- Front body of a small fibre plug, with the latch that holds it in its port. x runs from the nose; heights are from the axis.
- Port: body 4.42 to 4.52 mm square; nose bore 3.1 mm, 3.0 mm deep. Two ledges at x = 8.6 have their lower edges at 3.5 mm. The latch's ears, 4.3 mm across, catch behind them, and just over 2.3 mm is free between them.
- Ferrule carrier: 1.9 mm round; flange 2.7 mm square, with corners turned to 3.5 mm diameter, from x = 3.8 to 5.2; slides back 1.0 mm.
- Rear cap: spigot 3.2 mm square, with corners of 0.4 mm radius, from x = 6.2 to a shoulder at x = 12.2. Side lugs are 3.8 mm across at the top, 4.2 mm at the bottom, 1.7 mm high, with backs at x = 9.4. A keel below is 2.3 mm wide, reaches 2.2 mm down, and ends at x = 11.1.
- Release: a pad presses down at x = 12.8 from 5.4 mm up.
- Pull 50 N; no PEI stocked; 400,000 a year.

The latch decides the material and the shape. Flame-retardant PA6 fills the 0.55 mm walls and bends without cracking. The latch springs from a root near the nose as an arc of 16.7 mm radius, tapering from 0.9 to 0.75 mm, and lies straight when pressed. That strains it by about 0.9 / (2 × 16.7) = 2.7 %. The ears then lie below the ledges.

Their catch face leans by 7°, so the ledge's edge pushes along the spring and a tug doesn't lift it. At 50 N the spring carries 20 MPa of direct stress. A stiffer beam, 2.3 mm wide, runs back between the ledges to the pad.

Behind the square pocket, two side windows take the lugs and a floor window takes the keel. The floor is slit to the back, so the walls can spread from the roof as the cap snaps in. Two cores meet at the carrier's shoulder and a third forms the floor window. The gate lies in a 0.2 mm recess, off the sliding face.

The model, in CadQuery:

```python
"""LC housing."""

import math
import cadquery as cq

DRAFT = 0.5
FERRULE_TRAVEL = 1.0
EDGE = 0.15
SLIDE_PLAY = 0.2
SNAP_PLAY = 0.1  # a snap goes so far past its catch before anything bottoms
SC_GRIP_W = 8.9
LC_CATCH = 8.6
LC_BARREL_D = 1.9
LC_BAR = 2.7
LC_FLANGE = (3.8, 5.2)
LC_FRAME, LC_CORNER, LC_HOUSING_L, LC_NOSE_CHAMFER = 4.47, 0.4, 12.1, 0.2
LC_NOSE_BORE, LC_NOSE_DEPTH = 3.1, 3.0
LC_TOP = LC_FRAME / 2
LC_WINDOW_H, LC_WINDOW = 1.8, (8.2, 9.4)
LC_RELIEF_W, LC_FLOOR_WINDOW_W = 1.0, 2.4  # the floor is slit, so that the walls can spread over the lugs
LC_GATE, LC_GATE_RECESS, LC_GATE_RECESS_L = 3.9, 0.2, 1.6  # it keeps the gate's stub off a face that slides
LATCH_ROOT_W, LATCH_ROOT_TOP, LATCH_ROOT = 3.3, 3.4, (1.0, 3.1)
LATCH_ANGLE, LATCH_KNEE, LATCH_FLAT, LATCH_END = 13.5, 7.0, 12.5, 13.6  # an arc to the knee; the tail's top is level
ROOT_GAP = 0.25  # under the latch, where it leaves its root
LATCH_SPRING_T = (0.9, 0.85, 0.75)  # at root, middle and knee, for an even strain
LATCH_BEAM_T, LATCH_HUMP_T, LATCH_BEAM_W = 1.0, 1.3, 2.3
LATCH_EAR_W, LATCH_EAR_T, LATCH_EAR_DROP, LATCH_CREST = 4.3, 0.8, 0.1, 7.8  # lower than the hump
CATCH_LEAN, PORT_LEDGE = 7, 3.5  # the catch leans on the edge of the port's ledge, so a tug runs along the spring
LC_SPIGOT_FRONT = LC_FLANGE[1] + FERRULE_TRAVEL
LC_SOCKET_FLOOR = LC_SPIGOT_FRONT - SNAP_PLAY
LC_SPIGOT, LC_SPIGOT_CORNER, LC_SPIGOT_PLAY = 3.2, 0.4, 0.06
LC_KEEL = (8.5, 10.7, 11.1)


def rounded_square(x, width, corner):
    """A square with round corners, across the X axis."""
    outline = cq.Sketch().rect(width, width).vertices().fillet(corner)
    return cq.Workplane("YZ", origin=(x, 0, 0)).placeSketch(outline)


def cross_window(span, h):
    """A window through both side walls."""
    return cq.Workplane("XY", origin=(span[0], 0, 0)).box(
        span[1] - span[0], 2 * SC_GRIP_W, h, centered=(False, True, True))


def on_latch(x, above=0):
    """A point so far above the underside of the latch, which lies straight when it is pressed."""
    angle, run = math.radians(LATCH_ANGLE), min(x, LATCH_KNEE) - LATCH_ROOT[1]
    radius = (LATCH_KNEE - LATCH_ROOT[1]) / math.sin(angle)
    rise = radius - math.sqrt(radius**2 - run**2) + max(x - LATCH_KNEE, 0) * math.tan(angle)
    return x, LC_TOP + ROOT_GAP + rise + above


def on_catch(above):
    """A point on the leaning face of the ears."""
    z = on_latch(LC_CATCH, above)[1]
    return LC_CATCH - (z - PORT_LEDGE) * math.tan(math.radians(CATCH_LEAN)), z


def lc_housing_room():
    """Nose bore, square pocket, and the slit socket for the rear cap."""
    bore_r, barrel_r = LC_NOSE_BORE / 2, (LC_BARREL_D + SLIDE_PLAY) / 2
    bore = (
        cq.Workplane("XY")
        .polyline([(0, 0), (0, bore_r), (LC_NOSE_DEPTH, bore_r), (LC_NOSE_DEPTH, barrel_r),
                   (LC_FLANGE[0], barrel_r), (LC_FLANGE[0], 0)])
        .close()
        .revolve(360, (0, 0, 0), (1, 0, 0))
    )
    pocket = rounded_square(LC_FLANGE[0], LC_BAR + SLIDE_PLAY, LC_CORNER).extrude(LC_SOCKET_FLOOR - LC_FLANGE[0])
    socket = rounded_square(LC_SOCKET_FLOOR, LC_SPIGOT + LC_SPIGOT_PLAY, LC_SPIGOT_CORNER).extrude(
        LC_HOUSING_L - LC_SOCKET_FLOOR, taper=-DRAFT)
    slit = (
        cq.Workplane("YZ", origin=(LC_KEEL[2], 0, 0))
        .center(0, -(LC_TOP + 1) / 2)
        .rect(LC_RELIEF_W, LC_TOP + 1)
        .extrude(LC_HOUSING_L - LC_KEEL[2], taper=-DRAFT)
    )
    return bore.union(pocket).union(socket).union(slit)


def lc_floor_window(depth=LC_FRAME):
    """The opening in which the rear cap's keel catches."""
    return (
        cq.Workplane("XY", origin=(LC_SOCKET_FLOOR, 0, -depth))
        .box(LC_KEEL[2] - LC_SOCKET_FLOOR, LC_FLOOR_WINDOW_W, depth, centered=(False, True, False))
        .edges("|Z").edges("<X")
        .fillet(0.4 * LC_FLOOR_WINDOW_W)
    )


front, root = LATCH_ROOT
stations = (root, (root + LATCH_KNEE) / 2, LATCH_KNEE)
under, over = [on_latch(x) for x in stations], [on_latch(x, t) for x, t in zip(stations, LATCH_SPRING_T)]
level = on_latch(LATCH_FLAT, LATCH_BEAM_T)

housing = (
    rounded_square(0, LC_FRAME, LC_CORNER)
    .extrude(LC_HOUSING_L)
    .faces("<X")
    .chamfer(LC_NOSE_CHAMFER)
)

# root and spring of the latch
spring = (
    cq.Workplane("XZ")
    .moveTo(*under[0])
    .threePointArc(under[1], under[2])
    .lineTo(*over[2])
    .threePointArc(over[1], over[0])
    .lineTo(front, LATCH_ROOT_TOP)
    .lineTo(front, LC_TOP)
    .lineTo(root, LC_TOP)
    .threePointArc((root - ROOT_GAP / 2, LC_TOP + ROOT_GAP / 2), under[0])
    .close()
    .extrude(LATCH_ROOT_W / 2, both=True)
    .edges("|Y").edges("<X").edges(">Z")
    .fillet(LC_CORNER)
)

# ears; pressed, they lie lower than the root
ears = (
    cq.Workplane("XZ")
    .polyline([under[-1], on_catch(-LATCH_EAR_DROP), on_catch(LATCH_EAR_T),
               on_latch(LATCH_CREST, LATCH_EAR_T), over[-1]])
    .close()
    .extrude(LATCH_EAR_W / 2, both=True)
)

# stiff beam that the pad presses; it runs between the port's ledges
beam = (
    cq.Workplane("XZ")
    .polyline([under[-1], on_latch(LATCH_END), (LATCH_END - EDGE, level[1]), level, on_latch(LC_CATCH, LATCH_BEAM_T),
               on_catch(LATCH_HUMP_T), on_latch(LATCH_CREST, LATCH_HUMP_T), over[-1]])
    .close()
    .extrude(LATCH_BEAM_W / 2, both=True)
)

# recess for the gate, in one half of the underside
gate_recess = cq.Workplane("XY", origin=(LC_GATE, -LC_TOP, -LC_TOP)).box(
    LC_GATE_RECESS_L, LC_FRAME, 2 * LC_GATE_RECESS)

result = (
    housing.union(spring)
    .union(ears)
    .union(beam)
    .cut(lc_housing_room())
    .cut(lc_floor_window())
    .cut(cross_window(LC_WINDOW, LC_WINDOW_H))
    .cut(gate_recess)
)
```
